Long pleats drift together and choke the gaps between them. Please design something to keep them evenly spaced at mid-length.

Measured from the pack's axis, 165 metal pleats stand at equal angles, with crests at radius 125 mm. Each pleat is 2.97 mm wide with parallel flanks and a full round crest. The gaps are 1.7 mm wide near the crests, 1.6 at radius 120 and 1.2 at the roots, at radius 109. One pleat is different: its round top ends at radius 120, and a welded seam fin 1.2 mm thick rises from it to 125.

Gas enters through the gaps, so cover no more than 5 mm of the pack's length. The part seals nothing and carries only the pleats' own spring. It meets hot oil, alkaline cleaner and ultrasound, and is dried at 150 °C. Quantity: 300 a year.

A smooth hoop would hold the crests in but not apart, so something has to enter each gap. I use one corrugated strip of 304L, with a loop over every pleat.

The strip is 3 mm wide and 0.3 thick. It follows the round crest and the flanks, and reaches almost 6 mm below the crest, with its turn starting at radius 120. There the gap is 1.6 mm; two thicknesses of strip leave 1.0 mm, enough for a round bend of 0.5 mm inside radius. Below that the gap stays free, and only 3 mm of the pack's length is covered.

The strip is bent to shape, wrapped round the pack and crimped on the crests. It begins and ends at the seam, where solid weld metal gives its ends something to be tacked to. The loop there keeps the full pleat shape, so the spacing runs on unbroken.

CAD program (FreeCAD, mm):

```python
"""Band."""

import math

import FreeCAD as App
import Part
from FreeCAD import Vector

PACK_D = 250
PLEATS = 165
MEDIUM_T, ROOT_R = 0.6, 0.6  # guard mesh with felt, and their inside radius at the pleats' roots
MESH_T = 0.9  # drainage mesh: its two flanks fill each pleat, and its roots lie on the core
BAND_W, BAND_T = 3, 0.3
BAND_FOOT = 120  # radius at which it turns back in each gap
CORE_D = 215
PLEAT_ANGLE = 360 / PLEATS
HALF_ANGLE = math.radians(PLEAT_ANGLE / 2)
ROOT_Y = (CORE_D / 2 + MESH_T + MEDIUM_T + ROOT_R) * math.sin(HALF_ANGLE)  # centre of a root's fold
PLEAT_W = 2 * (ROOT_Y - ROOT_R)
CREST = (PACK_D - PLEAT_W) / 2  # centre of a crest's fold
Z = Vector(0, 0, 1)


def pleat(half, foot, crest):
    """Parallel flanks, a round crest, and the round root that leads to the next pleat."""
    start, end = Vector(foot, -half, 0), Vector(foot, half, 0)
    rise, fall = Vector(crest, -half, 0), Vector(crest, half, 0)
    following = App.Rotation(Z, PLEAT_ANGLE).multVec(start)
    # the root's centre lies midway between two pleats, level with the foot
    root_r = foot * math.tan(HALF_ANGLE) - half
    bottom = foot / math.cos(HALF_ANGLE) - root_r
    root = Vector(bottom * math.cos(HALF_ANGLE), bottom * math.sin(HALF_ANGLE), 0)
    return [
        Part.LineSegment(start, rise).toShape(),
        Part.Arc(rise, Vector(crest + half, 0, 0), fall).toShape(),
        Part.LineSegment(fall, end).toShape(),
        Part.Arc(end, root, following).toShape(),
    ]


def star(offset=0):
    """The pleated outline, offset from the pack's outer face."""
    fold = pleat(PLEAT_W / 2 + offset, BAND_FOOT, CREST)
    return Part.Wire([edge.rotated(Vector(), Z, k * PLEAT_ANGLE) for k in range(PLEATS) for edge in fold])


profile = Part.makeFace([star(BAND_T), star()], "Part::FaceMakerBullseye")
band = profile.extrude(Vector(0, 0, BAND_W))

result = band
Part.show(result)
```
